Inside a robot's direct-drive motor, a fixed sleeve parts the rotor, in vacuum, from the stator, in air.

- Rotor: 113.6 mm outside. Stator: 116.2 mm bore.
- The motor's field passes through the sleeve, at 23 Hz at most.
- Each end stands in a ring with a 116 mm bore; the two seat floors are 82 mm apart.
- Each ring has an O-ring of 2 mm cord in a groove 118.9 mm across, and the grooves are 69 mm apart. The sleeve is pushed into one ring, then the other ring is pushed over it.
- Outside pressure: up to 2 bar absolute. Inside: high vacuum.
- It must not touch the rotor, and must seal all the way round.
- Needed: 400 a year.

Only 1.3 mm of radius lies between rotor and stator. A 0.5 mm wall, 115.8 mm outside, leaves 0.6 mm to the turning rotor and 0.2 mm to the fixed stator. Stainless steel 304 is practically non-magnetic and seals against high vacuum.

Outside pressure could buckle so thin a sleeve. For a 0.5 mm wall at 57.7 mm radius, held 69 mm apart, a thin-cylinder estimate gives about 1 MPa. The load is 0.2 MPa.

Turning such a wall from tube would waste nearly all of it and let it chatter. Sheet is cut by laser, rolled and welded along one seam. The weld would leak under an O-ring, so the outside is ground on a mandrel.

That diameter squeezes the 2 mm cord to 1.55 mm, or 22%. Both ends taper by 0.25 mm over 0.8 mm to pass the O-rings, but the taper alone is too little: an O-ring in its groove is 114.9 mm inside and the taper's tip 115.3 mm outside, so a sharp edge would meet the rubber 0.2 mm deep and could cut it. The outer edge of each end therefore has a polished 0.3 mm radius, which starts at 114.86 mm, just within the rubber's inside. The length, 81.4 mm, leaves 0.6 mm of end play, so the rings close on their housing and not on the sleeve.

The model, in CadQuery:

```python
"""Can. The vacuum wall in the motor's air gap; its ends taper to pass the O-rings."""

import cadquery as cq

HOUSING_H = 66
CAN_D = 115.8
CAN_T = 0.5
CAN_SEAT = 8
CAN_EDGE = 0.3  # polished radius on the outer edge of each end, so that it cannot cut the O-rings

CAN_L = HOUSING_H + 2 * CAN_SEAT - 0.6
CAN = [(CAN_D / 2 - CAN_T, 0), (CAN_D / 2 - 0.25, 0), (CAN_D / 2, 0.8), (CAN_D / 2, CAN_L - 0.8), (CAN_D / 2 - 0.25, CAN_L), (CAN_D / 2 - CAN_T, CAN_L)]

can = (
    cq.Workplane("XZ")
    .polyline(CAN)
    .close()
    .revolve(360, (0, 0, 0), (0, 1, 0))
    .edges(cq.selectors.RadiusNthSelector(1))  # the tips of both tapers
    .fillet(CAN_EDGE)
)

result = can
```
